Three supply leads, 16.2 mm wide side by side and up to 6 mm thick, run along the underside of a drone's frame beam and need cover from stones, spray and chafing. The beam is 25 mm wide with a flat underside. Its inner face has two pilot holes for 4.2 mm tapping screws, 10 mm above the underside and 210 mm apart. Measured from midway between them, the leads run straight for 154 mm one way and 157 mm the other. A hopper wall stands 6.5 mm from the beam's inner face, and the screw heads, 3.5 mm high, must fit in that gap too. The left and right beams are mirror images. We need 40,000 a year.

The cover has one section from end to end, so I extrude it in PVC, which insulates and stands up to fertiliser. After that it needs only a saw and two drilled holes.

The section is a closed channel under the beam, 20 mm high with 1.5 mm walls. Inside it is 23.5 x 17 mm, so the three leads lie flat with room to be pulled through. A fin rises 18 mm up the beam's inner face and takes the screws, which stay outside the channel and cannot touch a lead. Fin and screw head together use 5 mm of the 6.5 mm beside the hopper.

The length is 290 mm, which leaves 9 and 12 mm at the ends for the leads to start their turn. The 4.5 mm holes lie evenly about the middle, so the duct turned end for end fits the other beam.

The part in build123d (millimetres):

```python
"""Cable duct."""

import math
from collections import namedtuple
from build123d import *

BEAM_W = 25
BEAM_H = 50
DUCT_FRONT, DUCT_REAR, DUCT_H, DUCT_WALL, DUCT_FIN = -205, 85, 20, 1.5, 18
DUCT_SCREWS, DUCT_SCREW_Z = (-165, 45), -15
PITCH = {2: 0.4, 3: 0.5, 4: 0.7, 5: 0.8, 6: 1, 8: 1, 10: 1, 22: 1.5}  # of threads by diameter; fine threads from M8 on
UP = (0, 0, 1)
RIGHT = (-1, 0, 0)
CUT = Mode.SUBTRACT


def slope(angle):
    return math.tan(math.radians(angle))


def spot(place, *point):
    return (place * Pos(*point)).position


def way(place, direction):
    return spot(place, *direction) - place.position


def facing(point, direction):
    """A place whose z axis points in that direction."""
    return Plane(origin=point, z_dir=direction).location


def rounded_path(points, radii, closed=False):
    """Straights and arcs through corner points."""
    points, corners = [Vector(p) for p in points], []
    for k, (p, r) in enumerate(zip(points, radii)):
        if not r:
            corners.append([p])
            continue
        a, b = (points[k - 1] - p).normalized(), (points[(k + 1) % len(points)] - p).normalized()
        half = math.radians(a.get_angle(b)) / 2
        corners.append([p + a * (r / math.tan(half)), p + (a + b).normalized() * (r / math.sin(half) - r), p + b * (r / math.tan(half))])
    edges = []
    for here, there in zip(corners, corners[1:] + corners[:closed]):
        if len(here) == 3:
            edges.append(Edge.make_three_point_arc(*here))
        edges.append(Edge.make_line(here[-1], there[0]))
    return Wire(edges)


def outline(points, z=0, plane=Plane.XY):
    """A sketch through corners (x, y) or (x, y, radius)."""
    return Face(rounded_path([plane.from_local_coords((p[0], p[1], z)) for p in points], [p[2] if len(p) > 2 else 0 for p in points], True))


def oblong(w, h, r=0, at=(0, 0)):
    return [(at[0] + i * w / 2, at[1] + j * h / 2, r) for i, j in ((1, -1), (1, 1), (-1, 1), (-1, -1))]


def prism(points, z0, z1, mode=Mode.ADD, plane=Plane.XY):
    return extrude(outline(points, z0, plane), z1 - z0, dir=plane.z_dir, mode=mode)


def turned(profile, mode=Mode.ADD, at=Location(), arc=360):
    """A revolve of corners (radius, z) about the z axis of a place."""
    return revolve(at * outline(profile, plane=Plane.XZ), Axis(at.position, way(at, UP)), arc, mode=mode)


Hole = namedtuple("Hole", "place d depth kind", defaults=["drill"])  # it runs down the place's z axis; drill, ream, tap or blind tap


def drill(holes):
    cutters = []
    for place, d, depth, kind in holes:
        profile = [(0, 0), (d / 2, 0), (d / 2, -depth), (0, -depth)]
        if kind == "blind tap":
            core, floor = (d - PITCH[d]) / 2, -depth - 3 * PITCH[d]
            profile[3:] = [(core, -depth), (core, floor), (0, floor - core * slope(31))]
        with BuildPart(mode=Mode.PRIVATE) as cutter:
            turned(profile, at=place)
        cutters.append(cutter.part)
    add(cutters, mode=CUT)


def duct_section():
    """(x, z) under the beam, with a fin up its inner face: outside and hollow."""
    half, low = BEAM_W / 2, -DUCT_H
    return ([(half, low, 3), (half, 0, 1), (-half, 0), (-half, DUCT_FIN, 0.5), (-half - DUCT_WALL, DUCT_FIN, 0.5), (-half - DUCT_WALL, low, 3)],
            oblong(BEAM_W - DUCT_WALL, DUCT_H - 2 * DUCT_WALL, 1.5, (-DUCT_WALL / 2, low / 2)))


def duct_holes():
    half = (DUCT_SCREWS[1] - DUCT_SCREWS[0]) / 2
    return [Hole(facing((-BEAM_W / 2 - DUCT_WALL, y, DUCT_SCREW_Z + BEAM_H / 2), RIGHT), 4.5, DUCT_WALL) for y in (-half, half)]


half = (DUCT_REAR - DUCT_FRONT) / 2
with BuildPart() as duct:
    outside, hollow = duct_section()
    prism(outside, -half, half, plane=Plane.XZ)
    prism(hollow, -half, half, CUT, Plane.XZ)
    drill(duct_holes())

result = duct.part
```
